Operators push racks of sample tubes into a machine by hand, and each rack slides on a flat deck, astride a rail that guides it. The rack is 290 mm long, its handle not counted, and has a groove 12.4 mm wide and 10.5 mm deep, which opens to 18.4 mm at the end that enters first. With y counted from the machine's front, the deck is 8 mm thick and starts at y = 102; M4 x 16 screws come up through it at y = 190, 420 and 585. The parked rack reaches from y = 280 to 570. An M4 cap screw on the rail's top at y = 295.5 stops it: the head, 7 mm wide and 4 mm high, runs in a second groove in the roof of the first, 8 mm wide and 4.5 mm deep, which is closed 12 mm short of the rack's front end. An M5 ball plunger at y = 545 clicks into the rack's side. There are six lanes in a machine, so 720 rails a year.

A rack should find its rail without aiming, then run straight. The rail is therefore 12 mm wide, 0.2 mm less than the groove on each side, and 10 mm high, which leaves 0.5 mm over it.

It runs from y = 135 to 600, past both ends of the parked rack. Its front 30 mm narrows to a nose 3 mm wide. Against the groove's mouth of 18.4 mm, a rack can be 7.7 mm off to either side and still enter.

I cut it from drawn 6061 flat bar, 12 x 10 mm, whose sides are smooth and true to about 0.1 mm, and mill only the nose and the 1 mm radii of the two rear corners. A laser would save milling 720 noses, but its edge in 10 mm aluminium is rough and can stray by 0.2 mm, the whole gap on that side, so racks would drag or jam. Drilling and tapping follow. Three M4 threads take the screws from below, with 8 mm of engagement; a fourth takes the stop screw. The M5 thread for the ball plunger runs across the full width at mid-height. Anodising gives the sliding faces a hard surface.

The model, in build123d:

```python
"""Lane rail. Its pointed nose finds the groove of a rack that is slid along the deck."""

from build123d import *

CAP_HEADS = {2: (3.8, 1.5), 2.5: (4.5, 2), 3: (5.5, 2.5), 4: (7, 3), 5: (8.5, 4), 6: (10, 5)}  # head, key
LANE = (12, 10)
LANE_Y = (135, 600)
LANE_NOSE = 30
LANE_SCREWS_Y = (190, 420, 585)
RACK_SIZE = (32, 290, 60)
RACK_Y = 425
RACK_KEY = (8, 4.5, 12)
LANE_STOP_Y = RACK_Y - RACK_SIZE[1] / 2 + RACK_KEY[2] + CAP_HEADS[4][0] / 2  # this screw's head runs in a groove that is open at one end only
DETENT_Y, DETENT = 545, (5, 3, 0.9)  # thread, ball and its stroke
SUB, ON = Mode.SUBTRACT, (Align.CENTER, Align.CENTER, Align.MIN)
X, Y, Z = Vector(1, 0, 0), Vector(0, 1, 0), Vector(0, 0, 1)
PLAN = Plane.XY


def at(point, way=Z, along=None):
    """A place at the point with its z along way and its x along along."""
    return Plane(Vector(point), x_dir=along or (Y if abs(way.X) > 0.5 else X), z_dir=way).location


def grid(xs, ys, zs):
    xs, ys, zs = [v if isinstance(v, (tuple, list)) else (v,) for v in (xs, ys, zs)]
    return [(x, y, z) for x in xs for y in ys for z in zs]


def rounds(points, d, length, way=Z, mode=Mode.ADD):
    with Locations(*[at(p, way) for p in points]):
        Cylinder(d / 2, length, align=ON, mode=mode)


def holes(points, d, depth, way=-Z):
    rounds(points, d, depth, way, SUB)


def outline(*corners):
    """A closed sketch through (u, v) corners; a third number rounds that corner."""
    with BuildSketch() as sketch:
        with BuildLine():
            Polyline(*[c[:2] for c in corners], close=True)
        make_face()
        for u, v, radius in [c for c in corners if len(c) > 2]:
            fillet(sketch.vertices().sort_by_distance((u, v, 0))[0], radius)
    return sketch.sketch


def prism(plane, sketch, start, end, mode=Mode.ADD):
    """The sketch, extruded from start to end along the remaining axis."""
    way = Vector(*map(abs, plane.z_dir))
    extrude(Pos(way * min(start, end)) * (plane * sketch), amount=abs(end - start), dir=way, mode=mode)


(wide, high), (front, back) = LANE, LANE_Y
right = [(1.5, front, 1), (wide / 2, front + LANE_NOSE, 20), (wide / 2, back, 1)]
with BuildPart() as rail:
    prism(PLAN, outline(*right, *[(-x, *rest) for x, *rest in right[::-1]]), 0, high)
    holes(grid(0, (*LANE_SCREWS_Y, LANE_STOP_Y), high), 4, high)
    holes([(-wide / 2, DETENT_Y, high / 2)], DETENT[0], wide, X)

result = rail.part
```
